Four countersunk screws show on each side of a round robot body, two below a level seam and two above it. Design the trim that hides them and still lets a technician reach them.

- Heights from the floor: screws at 583, 606, 640 and 690 mm, countersinks 9.4 mm across, with the heads 0.2 mm under the skin; seam at 620.
- Body radius: 220 at height 355, 212 at 445, 208.7 at 555, then a straight 0.6° taper to 206.3 at 778.
- Four rubber grommets lie in the body on the trim's centre line, at 450, 535, 720 and 760. Their bores are 2.65 mm, all level and parallel, and end 5 mm under the skin.
- It comes off by hand, with no tool, and goes back on.
- Guests brush past it; cleaners wipe it.
- Each robot has two: 4,000 a year.

The trim has to come off by hand, so it carries four pegs that push into the grommets. Each peg is 3 mm across, for 0.35 mm of grip in the rubber, and 6 mm long, so its tapered last millimetre passes right through the 5 mm deep bore. The strip's back lies tight on the body, and only 1.5 mm of smooth side is left beside the edge radius, which is too little to pull it off by. So the back of its lower end has a nail notch 16 mm wide, 5 mm high and 1 mm deep, open at the end; that leaves 1.5 mm of acrylic and needs no slide.

I mould it in black acrylic, which comes out of the tool glossy and needs no paint. But solid pegs would be 3.2 mm thick at the root, more than the 2.5 mm wall, and would leave sink marks on the glossy face. So each peg is a cross of two ribs 1.2 mm thick at the root, about half the wall, within the same outline. The strip is 35 mm wide and 358 mm long with round ends, from 420 to 778 high, covers every screw and grommet, and crosses the seam. Its back follows the body's curve, and it is 2.5 mm thick everywhere but at the notch.

All pegs point the same way, which suits both the straight pull and a two-part tool without slides. The sides have 1° of draft, and a 1 mm radius on the outer edge keeps sleeves from catching.

CAD program (build123d, mm):

```python
"""Side strip, drawn on the robot's front (-y); each copy is turned 90 degrees about the robot's upright axis, z, to its side. z = 0 is the floor."""

import math
from functools import cache
from build123d import *

DRAFT = 0.6
BODY_ROWS = [(238, 253), (228, 303), (220, 355), (212, 445)]  # (radius, height) of the body's curved lower part
BODY_R, WAIST_Z, SILL_Z = 208, 555, 620
STRIP_W, STRIP_Z, STRIP_T, STRIP_EDGE = 35, (420, 778), 2.5, 1
STRIP_PEG = (3, 6)
PEG_RIB = 1.2  # about half the wall, so that the pegs leave no sink marks on the face
NAIL_NOTCH = (16, 5, 1)  # width, height and depth
STRIP_PEG_Z = (450, 535, 720, 760)


def tan(angle):
    return math.tan(math.radians(angle))


def facing(point, way):
    """A place whose z axis points along way."""
    return Plane(origin=point, z_dir=way).location


def front_plane(y):
    """A sketch plane with x and z as its axes, which faces the front."""
    return Plane.XZ.offset(-y)


def body_r(z):
    return BODY_R - (z - SILL_Z) * tan(DRAFT)


def turned(*outline):
    """A solid of revolution about z through (radius, height) corners."""
    with BuildPart() as p:
        with BuildSketch(Plane.XZ):
            with BuildLine():
                Polyline(*outline, close=True)
            make_face()
        revolve()
    return p.part


@cache
def waist_body(inset=0, top=SILL_Z):
    rows = [(r - inset, z) for r, z in [*BODY_ROWS, (body_r(WAIST_Z), WAIST_Z)]]
    with BuildPart() as p:
        with BuildSketch(Plane.XZ):
            with BuildLine():
                Spline(*rows, tangents=[(-tan(12), 1), (-tan(DRAFT), 1)])
                Polyline(rows[-1], (body_r(top) - inset, top), (0, top), (0, rows[0][1]), rows[0])
            make_face()
        revolve()
    return p.part


PEG_SEATS = [waist_body(0, 800).find_intersection_points(Axis((0, -300, z), (0, 1, 0)))[0][0] for z in STRIP_PEG_Z]
BEHIND = (0, 1, 0)

with BuildPart() as notch:  # in the back of the lower end, and open downward
    add(waist_body(-NAIL_NOTCH[2], 800))
    with BuildSketch(front_plane(-210)):
        with Locations((0, STRIP_Z[0])):
            RectangleRounded(NAIL_NOTCH[0], 2 * NAIL_NOTCH[1], 1)
    extrude(amount=10, taper=1, mode=Mode.INTERSECT)

with BuildPart() as peg:  # two crossed ribs, trimmed to a round outline
    for size in ((PEG_RIB, 2 * STRIP_PEG[0]), (2 * STRIP_PEG[0], PEG_RIB)):
        with BuildSketch(Plane.XY.offset(-1)):
            Rectangle(*size)
        extrude(amount=STRIP_PEG[1] + 2, taper=1)
    add(turned((0, -1), (STRIP_PEG[0] / 2 + 0.1, -1), (STRIP_PEG[0] / 2, STRIP_PEG[1] - 1), (STRIP_PEG[0] / 2 - 0.5, STRIP_PEG[1]), (0, STRIP_PEG[1])), mode=Mode.INTERSECT)

with BuildPart() as p:
    add(waist_body(-STRIP_T, 800))
    add(waist_body(0, 800), mode=Mode.SUBTRACT)
    with BuildSketch(front_plane(-190)):
        with Locations((0, sum(STRIP_Z) / 2)):
            SlotOverall(STRIP_Z[1] - STRIP_Z[0] + 0.6, STRIP_W + 0.6, rotation=90)
    extrude(amount=35, taper=1, mode=Mode.INTERSECT)
    fillet(p.faces().sort_by(SortBy.AREA)[-2:].sort_by(Axis.Y)[0].edges(), STRIP_EDGE)
    add(notch.part, mode=Mode.SUBTRACT)
    with Locations(*[facing(at, BEHIND) for at in PEG_SEATS]):
        add(peg.part)

result = p.part
```
